This housing joins the two end shields of an 8 kW servo motor, 163 mm apart, and must hold a steel stator core, 170 mm across, from 22.5 to 127.5 mm behind the front joint face against 84 Nm at 105 °C while carrying off its heat. On the core's rear face sits the winding's plastic end cap, with a rim 165 mm across and 2.4 mm thick. Measured from the front joint face and the shaft axis, the front shield enters with a 171 mm pilot 8 mm long, sealed by its own O-ring, and four M8 screws on a 202 mm circle at 58° from level; the rear shield offers a plain 180 mm bore 7.5 mm deep, to be sealed to IP65, and four M6 screws at ±84, ±52.4 mm, and 4 mm pins clock the shields at (92, 17) in front and (-92, 18.5) behind. Four M12 mounting screws at ±76, ±76 mm need 14 mm of free radius alongside, two M8 lifting eyes go on top, the width may reach 220 mm, and 4,000 are needed a year.

Stator seat, heat path and screw room all run lengthwise, so one constant section serves: an extrusion in 6063-T6, sawn, bored, drilled and painted.

- **Grip:** the seat is bored 0.25 mm under the core. Heated by 130 K, it opens by 170 × 23.5e-6 × 130 = 0.52 mm and drops over it. At 105 °C about 0.08 mm of grip remains, so no pin is needed. Behind the core the bore steps in, and this step is the stop. Left as extruded, at 166 mm, the bore would give the end cap's rim only 0.5 mm all round, and an extruded bore of this size can be 1 mm under and off centre. So it is opened to 167 mm for 4 mm behind the stop, in the same setting as the seat: the rim has 1 mm all round, and 1.4 mm of step remains.
- **Section:** 193 × 188 mm, with a flute of 14 mm radius at each corner for the mounting screws. About 8.5 mm of wall remains there.
- **Rear joint:** a 179.93 mm spigot, 7 mm long, carries a groove 2.65 mm wide and 1.5 mm deep for a 2 mm O-ring.
- **Threads:** all are blind. The front M8 holes, drilled 27 mm deep, end short of the lifting thread 40 mm from the face.
- **Lifting eyes:** an M8 eye's collar is 20 mm across, and the flat top ends 59 mm from the axis. The holes therefore sit 49 mm to each side, where the collar has its full seat; at 54 mm it would overhang by 5 mm. 2.9 mm of wall remains between hole and stator seat.

CAD program (build123d, mm):

```python
"""Housing."""

from math import cos, radians, sin, sqrt, tan
from build123d import *

BODY_W, BODY_H, BOW_R = 193, 188, 500
FLUTE_R, RIDGE_R, SHOULDER_R = 14, 3, 8
HOUSING_AT = 23
REAR_AT = 186
MOUNT_PCD = 215
FACE_D = 240
FLUTE = round(MOUNT_PCD / 2 * cos(radians(45))) - FLUTE_R
FRONT_SCREW_PCD, FRONT_SCREW_ANGLE = 202, 58
FRONT_PILOT_D = 171
FRONT_PILOT_END = 31
GROOVE_W = 2.65
GROOVE_DEPTH = 1.5
FRONT_DOWEL = (92, 17)
REAR_DOWEL = (-92, 18.5)
DOWEL_D = 4
DOWEL_DEPTH = 7
HOUSING_L = REAR_AT - HOUSING_AT
EXTRUDED_BORE, M8_CORE, M6_CORE, REAR_TAP_DEPTH, REAR_DRILL_DEPTH = 166, 6.8, 5, 18, 21
REAR_PILOT_D, REAR_PILOT_L, REAR_GROOVE_FROM, REAR_PILOT_PLAY = 180, 7, 1.5, 0.07
FRONT_TAP_DEPTH, FRONT_DRILL_DEPTH, PIN_GRIP = 22, 27, 0.02
LIFT_X, LIFT_FROM_END, LIFT_D, LIFT_DEPTH, LIFT_MOUTH_D = 49, 40, 8, 19, 10  # the eye's collar, 20 across, sits wholly on the flat top
REAR_SCREW = (84, 52.4)
STACK_L = 105
STACK_AT = 45.5
STACK_END = STACK_AT + STACK_L
STATOR_D = 170
SHRINK = 0.25  # the housing goes on at 150 C; at 105 C it still grips by 0.08, which carries over 1500 Nm
RELIEF_L = 2.5
RIM_ROOM_D, RIM_ROOM_L = 167, 4  # bored behind the stop, for the rim of the winding's end cap
LOW = (Align.CENTER, Align.CENTER, Align.MIN)


def polar(r, angle):
    return r * cos(radians(angle)), r * sin(radians(angle))


def corners(x, y):
    return [(x, y), (-x, y), (-x, -y), (x, -y)]


FRONT_SCREWS = corners(*polar(FRONT_SCREW_PCD / 2, FRONT_SCREW_ANGLE))
REAR_SCREWS = corners(*REAR_SCREW)
LIFT_HOLES = [(-LIFT_X, LIFT_FROM_END), (LIFT_X, HOUSING_L - LIFT_FROM_END)]


def outline(points, plane=Plane.XY):
    """A closed outline through points; a third number rounds that corner."""
    with BuildSketch(plane) as sketch:
        with BuildLine():
            Polyline([p[:2] for p in points], close=True)
        make_face()
        for x, y, r in (p for p in points if len(p) == 3):
            fillet(sketch.vertices().sort_by_distance((x, y, 0))[0], r)
    return sketch.sketch


def section(points):
    """Half a section, (radius, z), to be revolved about z."""
    return outline(points, Plane.XZ)


def bowed_square(width, height):
    """Flat above and below, bowed at the sides."""
    x, y = width / 2 - BOW_R + sqrt(BOW_R**2 - height**2 / 4), height / 2
    with BuildSketch() as sketch:
        with BuildLine():
            for side in (1, -1):
                ThreePointArc((side * x, -y), (side * width / 2, 0), (side * x, y))
                Line((-x, side * y), (x, side * y))
        make_face()
    return sketch.sketch


def body_outline(inset=0.0):
    """The body's section, with a flute behind each mounting hole."""
    flute = FLUTE - inset
    with BuildSketch() as sketch:
        add(bowed_square(BODY_W - 2 * inset, BODY_H - 2 * inset))
        with Locations(corners(flute + FLUTE, flute + FLUTE)):
            RectangleRounded(2 * FLUTE, 2 * FLUTE, FLUTE_R + inset, mode=Mode.SUBTRACT)
        fillet([v for v in sketch.vertices() if abs(v.Y) > BODY_H / 2 - inset - 1], RIDGE_R)
        fillet([v for v in sketch.vertices() if abs(v.X) > BODY_W / 2 - SHOULDER_R], SHOULDER_R)
    return sketch.sketch


def ring_groove(d, start):
    """An O-ring groove in a pilot of diameter d."""
    r = d / 2 - GROOVE_DEPTH
    return section([(r, start), (r + 3, start), (r + 3, start + GROOVE_W), (r, start + GROOVE_W)])


def drilled(d, depth, angle=140):
    """The section of a blind hole that enters at z = 0 and runs toward +z."""
    return section([(0, 0), (d / 2, 0), (d / 2, depth), (0, depth + d / 2 / tan(radians(angle / 2)))])


def blind_hole(drill, depth, thread=0, thread_depth=0):
    """A drilled hole toward +z, with its thread drawn at the major diameter."""
    with BuildPart() as hole:
        revolve(drilled(drill, depth), Axis.Z)
        if thread:
            Cylinder(thread / 2, thread_depth, align=LOW)
    return hole.part


STATOR_SEAT_R, REAR_PILOT_R = STATOR_D / 2 - SHRINK / 2, (REAR_PILOT_D - REAR_PILOT_PLAY) / 2
REGISTER_L, SEAT_L = FRONT_PILOT_END - HOUSING_AT + 0.5, STACK_END - HOUSING_AT
HOUSING_BORES = [(FRONT_PILOT_D / 2 + 0.6, 0), (FRONT_PILOT_D / 2, 1.5), (FRONT_PILOT_D / 2, REGISTER_L), (STATOR_SEAT_R, REGISTER_L + 1.5),
                 (STATOR_SEAT_R, SEAT_L - RELIEF_L), (STATOR_SEAT_R + 0.4, SEAT_L - 1), (STATOR_SEAT_R + 0.4, SEAT_L),
                 (RIM_ROOM_D / 2, SEAT_L), (RIM_ROOM_D / 2, SEAT_L + RIM_ROOM_L), (EXTRUDED_BORE / 2 - 1, SEAT_L + RIM_ROOM_L)]
HOUSING_PILOT = [(FACE_D / 2, HOUSING_L), (REAR_PILOT_R, HOUSING_L), (REAR_PILOT_R, HOUSING_L + REAR_PILOT_L - 1), (REAR_PILOT_R - 0.6, HOUSING_L + REAR_PILOT_L)]

with BuildPart() as housing:
    with BuildSketch():
        add(body_outline())
        Circle(EXTRUDED_BORE / 2, mode=Mode.SUBTRACT)
    extrude(amount=HOUSING_L + REAR_PILOT_L)
    revolve(section(HOUSING_BORES + [(HOUSING_BORES[-1][0], 0)]), Axis.Z, mode=Mode.SUBTRACT)
    revolve(section(HOUSING_PILOT + [(FACE_D / 2, HOUSING_L + REAR_PILOT_L)]), Axis.Z, mode=Mode.SUBTRACT)
    revolve(ring_groove(REAR_PILOT_D, HOUSING_L + REAR_GROOVE_FROM), Axis.Z, mode=Mode.SUBTRACT)
    # Blind M8 for the front shield, short of the lifting threads, and M6 for the rear shield; a dowel hole in each joint face
    with Locations(FRONT_SCREWS):
        add(blind_hole(M8_CORE, FRONT_DRILL_DEPTH, 8, FRONT_TAP_DEPTH), mode=Mode.SUBTRACT)
    with Locations([Location((x, y, HOUSING_L), (180, 0, 0)) for x, y in REAR_SCREWS]):
        add(blind_hole(M6_CORE, REAR_DRILL_DEPTH, 6, REAR_TAP_DEPTH), mode=Mode.SUBTRACT)
    with Locations(Location((*FRONT_DOWEL, 0)), Location((*REAR_DOWEL, HOUSING_L), (180, 0, 0))):
        add(blind_hole(DOWEL_D - PIN_GRIP, DOWEL_DEPTH), mode=Mode.SUBTRACT)
    # M8 for two lifting eyes
    with Locations([Location((x, BODY_H / 2, z), (90, 0, 0)) for x, z in LIFT_HOLES]):
        add(blind_hole(M8_CORE, LIFT_DEPTH, LIFT_D, LIFT_DEPTH - 4), mode=Mode.SUBTRACT)
        Cone(LIFT_MOUTH_D / 2, 0, LIFT_MOUTH_D / 2, align=LOW, mode=Mode.SUBTRACT)

result = housing.part
```
